- Joins the two blades of hedge shears and is the journal on which one of them turns.
- Heights are from the lower blade's outer face, where the head bears.
- 0 to 4.5 mm: lower blade, 9 mm square hole with 1 mm corner radii. The bolt must not turn here.
- 4.5 to 9 mm: upper blade, 9 mm round hole, turning with 0.05 to 0.15 mm of play.
- 9 to 10.6 mm: washer, bore 8.5 mm, which must press on the blade.
- 10.6 to 11.5 mm: disc spring, bore 8.2 mm, to be centred by the bolt.
- 11.5 to 20.5 mm: M8 lock nut, whose top 3 mm grips the thread.
- Side load up to 3.3 kN, when a stem jams at the heel of the edge; 530 N along the axis.
- The head slides over the hedge: at most 5 mm high, nothing to snag.
- Outdoors, oiled; 20,000 a year.

Each length follows from the stack. The square is 4 mm long, so it stays 0.5 mm below the face on which the upper blade turns. The plain shank ends at 8.5 mm, 0.5 mm inside the upper blade. If it stood proud, the washer would land on the shank instead of the blade. The full thread starts at 10 mm, so the disc spring centres on 8 mm of thread, and the bolt ends at 22 mm, 1.5 mm past the nut.

The shank is 8.9 mm, and the square is the same across its flats. That lets the shank pass through the square hole from below. At 3.3 kN the shank sees 3,300 / 62 = 53 MPa in shear, so wear matters more than strength.

I cold head the bolt from 23MnB4, roll the thread, then harden and temper it. The head is a low dome, 18 mm across and 4 mm high, that slips over shoots.

The model, in CadQuery:

```python
"""Pivot bolt."""

import math

import cadquery as cq

PIVOT_HOLE = 9  # round above, square below
THREAD_D = 8
THREAD_BLANK = 7.2
BOLT_L, BOLT_CHAMFER = 22, 0.6
BOLT_HEAD_D, BOLT_HEAD_H, BOLT_RIM = 18, 4, 1.5
SHANK_D, SHANK_L = PIVOT_HOLE - 0.1, 8.5
SQUARE_AF, SQUARE_D, SQUARE_L = SHANK_D, 11.5, 4
STEP_L, THREAD_Z = 0.6, 10  # cone down to the thread's blank; start of the thread

# domed head: radius from its rise, and half the angle out to the rim
dome_h = BOLT_HEAD_H - BOLT_RIM
dome_r = ((BOLT_HEAD_D / 2) ** 2 + dome_h**2) / (2 * dome_h)
half_angle = math.asin(BOLT_HEAD_D / 2 / dome_r) / 2

bolt = (
    cq.Workplane("XZ")
    .moveTo(0, -BOLT_HEAD_H)
    .threePointArc(
        (dome_r * math.sin(half_angle), -BOLT_HEAD_H + dome_r * (1 - math.cos(half_angle))),
        (BOLT_HEAD_D / 2, -BOLT_RIM),
    )
    .lineTo(BOLT_HEAD_D / 2, 0)
    .lineTo(SHANK_D / 2, 0)
    .lineTo(SHANK_D / 2, SHANK_L)
    .lineTo(THREAD_BLANK / 2, SHANK_L + STEP_L)
    .lineTo(THREAD_BLANK / 2, THREAD_Z)
    .lineTo(THREAD_D / 2, THREAD_Z)
    .lineTo(THREAD_D / 2, BOLT_L - BOLT_CHAMFER)
    .lineTo(THREAD_D / 2 - BOLT_CHAMFER, BOLT_L)
    .lineTo(0, BOLT_L)
    .close()
    .revolve(360, (0, 0), (0, 1))
)

square = (
    cq.Workplane("XY")
    .circle(SQUARE_D / 2)
    .extrude(SQUARE_L)
    .intersect(cq.Workplane("XY").rect(SQUARE_AF, SQUARE_AF).extrude(SQUARE_L))
)

result = bolt.union(square)
```
